Design the fixed axle for the tail wheel of a rubber track. There are two in a machine, 120 a year.

Measured from the wheel's middle, to each side: a 6204 bearing (bore 20 mm) sits from 22 to 36 mm, shims and a spacer follow, and a fork's inner face stands at 40 mm. The forks are slotted, so that the axle can be pushed back to tension the belt. In each slot slides a collar with a 15 mm spigot, which reaches in to 34.5 mm and carries the axle. The slots run along the belt's pull, so a tension screw holds each collar against it, outside the fork, 52.5 mm from the wheel's middle. An M8 screw through the collar reaches in to 16 mm.

The bearings' inner rings must be clamped between the forks, so that the wheel can't wander.

At peak drive both belt runs pull with 3.3 kN, and the machine's weight adds 2.4 kN downward: together about 7 kN, half at each end. Mud and water are normal.

Clamping the inner rings settles the length. The axle is 78 mm long and ends 1 mm short of each fork. When the screws pull the forks in, they press on spacers, shims and rings, not on the axle's ends. The rings bear on a middle part 25 mm in diameter and 44 mm long.

Each end has a counterbore, 15 mm wide and 5 mm deep, for the collar's spigot. The spigot carries the load, so the screw only clamps. Behind it an M8 thread runs 24 mm deep, which gives the screw 18 mm of grip. The counterbore leaves 2.5 mm of wall under the 20 mm seat.

Most of the load is the belt's pull, which the tension screws hold 23.5 mm outside the bearings' middles. Even if the 20 mm seat took all the bending alone, 3,500 N × 23.5 mm on 765 mm³ is 108 MPa. The counterbore's wall has only 537 mm³, but its floor lies 18.5 mm from the tension screws: 3,500 N × 18.5 mm makes 121 MPa there, the most in the axle. C45 bar yields at about 300 MPa, so it carries that easily, and it turns to a clean bearing seat. Everything is round, so turning makes all of it, from both ends. Zinc plating then guards it against mud and water; the bearing seats must measure 20 mm with the plating on.

CAD program (CadQuery, mm):

```python
"""Tail axle. The spigots of the tension collars carry it."""

import cadquery as cq

ROLLER_W = 72
BEAM = (80, 40, 3)  # wide, high, wall
ROLLER_BEARING = (20, 47, 14, 28.6)
AXLE_D = 25
AXLE_END = BEAM[0] / 2 - 1
SPIGOT = (15, 5)  # of the tension collar, in the tail axle's end


def turned(*profile):
    """A piece turned about z from its half section, (r, z) by (r, z)."""
    return cq.Workplane("XZ").polyline(profile).close().revolve(360, (0, 0, 0), (0, 1, 0))


def blind(d, mouth, depth, way):
    """The half section of a tapped blind hole, from its point out to its mouth; way is 1 if it opens toward +z."""
    return (0, mouth - way * (depth + 0.25 * d)), (0.42 * d, mouth - way * depth), (d / 2, mouth - way * depth), (d / 2, mouth)


def stepped_axle(bore):
    r, end, shoulder = ROLLER_BEARING[0] / 2, AXLE_END, ROLLER_W / 2 - ROLLER_BEARING[2]
    half = [(AXLE_D / 2, shoulder), (r, shoulder), (r, end - 0.5), (r - 0.5, end), *bore(end)]
    return turned(*half, *((x, -z) for x, z in half[::-1]))


r, deep = SPIGOT[0] / 2, SPIGOT[1]

result = stepped_axle(lambda end: [(r + 0.5, end), (r, end - 0.5), (r, end - deep), *blind(8, end - deep, 24, 1)[::-1]])
```
